- Links a toy robot's last gear to its wheel axle and lets go, either way round, when a child holds or twists the wheel.
- It must hold 40 N mm and slip before 125 N mm, which protects the gear teeth.
- Origin: floor of a round well in the gear, z outward; mm.
- Well: nylon, radius 9.8, 2.8 deep, with 12 even notches round its wall, each 0.4 deep and rounded to radius 3.
- The gear is loose on the axle. The axle is 3 across, knurled from z 0.1 to 3.1, with a 4.5 collar starting at z 3.5.
- The gearbox cover is at z 3.7, and the clutch may run against it.
- Grease is near. Two per robot, 400,000 a year.

The gear already has the notches, so the clutch needs only springs, and these can be part of the moulding. I choose acetal, which bends repeatedly and slides well on nylon.

A 7 mm hub is pressed on the knurl, bore 2.92 mm, up to the collar. A 2 mm spoke carries a ring cut into four arms, 1.6 mm thick and 3 mm high. Each ends in a nose of radius 3 mm, like the notches. Two arms trail and two lead in each direction, so the slip is alike both ways.

At rest the noses are bent in by only 0.1 mm, which keeps creep small; to pass a notch's edge they bend 0.5 mm. By hand estimate that gives 70 to 110 N mm dry, and about 50 if grease gets in. Both need testing.

The hub's end runs against the cover, so the moulding gate sits in a well 0.7 mm deep, where its stub cannot rub.

CAD program (OpenSCAD, mm):

```openscad
/*
Clutch. Four springy arms, two to each way of turning, press their noses into the output gear's notches.

Here z = 0 is the clutch's underside, which runs 0.1 mm above the floor of the gear's well.
*/

$fn = 96;

RIB = 1.2;
PLAY = 0.1;
FLOAT = 0.2;
RIB_DRAFT = 0.5;
GRIP = 0.08;  // interference of a hub on its shaft, before a knurl adds 0.15
AXLE_D = 3;
COLLAR_D = 4.5;
LEVELS = [5, 1, 4.3];
FACE = 2;
CASE_H = 9.2;
GEAR_TOP = CASE_H - FLOAT;
BEARING_D = 7;
CLUTCH_R = 9.8;
CLUTCH_H = 3;
CLUTCH_LEVEL = LEVELS[2] + RIB + PLAY;
ARM_T = 1.6;
NOTCHES = 12;
NOSE_R = 3;
NOSE_H = 0.4;
PRELOAD = 0.1;
GATE_WELL_Z = GEAR_TOP - CLUTCH_LEVEL - 0.7;

rim = CLUTCH_R - 0.3;
hub_top = GEAR_TOP - CLUTCH_LEVEL;
nose_at = CLUTCH_R + NOSE_H + PRELOAD - NOSE_R;
nose_angle = 180 / NOTCHES;
bore_d = AXLE_D - GRIP;
bore_chamfer = 0.3;
root_fillet = 0.6;
eps = 0.01;

module plan() {
    difference() {
        union() {
            circle(rim);
            for (x = [-1, 1], y = [-1, 1])
                translate([x * nose_at * cos(nose_angle), y * nose_at * sin(nose_angle)])
                    circle(NOSE_R);
        }
        for (side = [0, 1])
            mirror([side, 0]) {
                // Opening between the crossbar and the arms, rounded at the arms' roots
                offset(r = root_fillet)
                    offset(delta = -root_fillet)
                        intersection() {
                            circle(rim - ARM_T);
                            translate([FACE / 2, -rim])
                                square(2 * rim);
                        }
                // Gap between the tips of two arms
                translate([BEARING_D / 2, -RIB / 2])
                    square([2 * rim, RIB]);
            }
    }
}

module hub() {
    cylinder(h = hub_top, r1 = BEARING_D / 2, r2 = BEARING_D / 2 - hub_top * tan(RIB_DRAFT));
}

module bore() {
    translate([0, 0, -eps])
        cylinder(h = hub_top + 2 * eps, d = bore_d);
    translate([0, 0, hub_top - bore_chamfer])
        cylinder(h = bore_chamfer + eps, r1 = bore_d / 2, r2 = bore_d / 2 + bore_chamfer + eps);
}

// A well sinks the gate's vestige under the hub's thrust face
module well() {
    size = [BEARING_D - COLLAR_D, FACE];
    depth = hub_top - GATE_WELL_Z + eps;
    inset = depth * tan(RIB_DRAFT);
    translate([BEARING_D / 2, 0, hub_top + eps])
        rotate([180, 0, 0])
            linear_extrude(depth, scale = [1 - 2 * inset / size[0], 1 - 2 * inset / size[1]])
                square(size, center = true);
}

difference() {
    union() {
        linear_extrude(CLUTCH_H)
            plan();
        hub();
    }
    bore();
    well();
}
```
